A small latch on a tape feeder must snap shut by itself, and this spring turns it. The latch pivots on a cast boss, 5.6 mm across at the top and 5.9 at its foot; 4.9 mm is free between the casting's floor and the latch. From the pivot axis, a 1.5 mm hole, right through the floor, which is 2.5 thick there, lies 4.5 mm forward and 5.5 below. The latch is 1.2 thick and has a 1.5 mm hole 4.5 forward and 5 above. It opens 14 degrees clockwise, seen from the latch's side. It should feel about 60 N mm when shut and no more than 100 when open, so that a finger opens it easily. One per feeder, 3,000 a year, indoors.

Both anchor holes lie close round the boss, so a torsion spring coiled on the boss fits without further parts. I wind it from 0.9 mm spring wire, to a mean diameter of 7.2 when fitted, an index of 8. Inside it then measures 6.3. Opening the latch tightens the coil by about 0.1, and it still clears the 5.9 foot.

About 2.4 turns stand 3.3 high in the 4.9 available. Counting the legs, the rate is near 1.9 N mm a degree. Fitted with 30 degrees of preload it gives about 57 N mm shut and 84 at 14 degrees open.

Each leg leaves the coil on a tangent and ends in a tail along the axis: 3.5 down, of which 2.4 enters the casting's hole, and 2.6 up, which stays within the latch's thickness. The left-hand winding makes opening wind the coil up rather than unwind it.

The part in build123d (millimetres):

```python
"""Latch spring, drawn as fitted with the latch shut.

Free, its upper leg stands 30 degrees further anticlockwise, seen from the latch's side.
The origin is on the pivot axis, 1.1 above the casting's floor, level with the middle of the lower leg's wire.
"""

from math import acos, atan2, degrees
from build123d import *

LATCH = Vector(318, 50)
LATCH_EYE = Vector(322.5, 55)
LATCH_ANCHOR = Vector(322.5, 44.5)


def polar(r, angle):
    return Vector(r, 0).rotate(Axis.Z, angle)


def heading(v):
    return degrees(atan2(v.Y, v.X))


LATCH_SPRING = (0.9, 3.6, LATCH_ANCHOR - LATCH + polar(0.18, -141), LATCH_EYE - LATCH + polar(0.27, 138), -2, (-3.5, 2.6))


def torsion_path(wire, r, a, b, turns, tails):
    """The wire's middle line: tail, leg, coils, leg, tail."""
    hand, pitch = (1 if turns > 0 else -1), 1.1 * wire
    start, end = heading(a) + hand * degrees(acos(r / a.length)), heading(b) - hand * degrees(acos(r / b.length))
    coils = Edge.make_helix(pitch, pitch * (abs(turns) + hand * (end - start) % 360 / 360), r, lefthand=turns < 0).rotate(Axis.Z, start)
    with BuildLine() as path:
        add(coils)
        for k, tip in enumerate((a, b)):
            knee = Vector(tip.X, tip.Y, (coils @ k).Z)
            FilletPolyline(coils @ k, knee, knee + Vector(0, 0, tails[k]), radius=2 * wire)
    return path.wire()


def torsion_spring(wire, *sizes):
    path = torsion_path(wire, *sizes)
    with BuildPart() as spring:
        with BuildSketch(Plane(path @ 0, z_dir=path % 0)):
            Circle(wire / 2)
        sweep(path=path)
    return spring.part


result = torsion_spring(*LATCH_SPRING)
```
